- Purpose: keep a roller bearing on its pivot pin, and shield it from spatter, on the outside of a robot's column.
- Datum: the pin's end face. The pin is 40 mm across, and the inner ring of the 40 x 68 x 38 bearing ends flush with it.
- Round the bearing swings an eye of 116 mm diameter. Its face lies 0.5 mm behind the datum, and it must not rub.
- The pin has two M8 threads, 16 deep, at 11 mm either side of its centre.
- The pull on the pivot runs across the pin, so only small side forces reach the cap.
- It is in plain view.
- 1,000 a year.

Pin and inner ring end in one plane, so a flat back holds the ring directly. The eye lies 0.5 mm lower and swings free behind it. No spacer or step is needed.

The cap is 112 across. It covers the whole bearing and leaves 2 mm of the eye's rim visible. The rim is 12 thick, and the middle is dished to a floor of 5. There, M8 x 16 screws get 11 mm of thread. Their 8 mm heads sink 7 mm into the dish and stand 1 mm proud. The dish widens from 48 to 62 mm, with ample room for a hexagon key.

It is turned from C45, drilled with two 9 mm clearance holes and painted. The outer edge is broken 2 mm.

The model, in FreeCAD:

```python
"""Pin cap."""

import FreeCAD as App
import Part
from FreeCAD import Vector

CLEAR = {3: 3.4, 4: 4.5, 5: 5.5, 6: 6.6, 8: 9, 10: 11, 12: 13.5, 16: 17.5, 20: 22}  # ISO 273, medium
LEAD = 0.5  # lead-in chamfer
KEEPER = (88, 30, 5)
REAR_EYE = (58, 76, 60)

PIN_HOLES = [(0, 11), (0, -11)]  # for the cap, or for a puller
PIN_CAP_R, PIN_CAP_T, PIN_CAP_DISH = REAR_EYE[0] - 2, 12, (24, 31)

cap = Part.makeCylinder(PIN_CAP_R, PIN_CAP_T)
cap = cap.makeChamfer(LEAD, [e for e in cap.Edges if abs(e.CenterOfMass.z) < 0.01])
cap = cap.makeChamfer(2, [e for e in cap.Edges if abs(e.CenterOfMass.z - PIN_CAP_T) < 0.01])

dish = Part.makeCone(PIN_CAP_DISH[0], PIN_CAP_DISH[1], PIN_CAP_T - KEEPER[2], Vector(0, 0, KEEPER[2]))
cap = cap.cut(dish)

for x, y in PIN_HOLES:
    cap = cap.cut(Part.makeCylinder(CLEAR[8] / 2, KEEPER[2] + 1, Vector(x, y, -0.5)))

result = cap
Part.show(result)
```
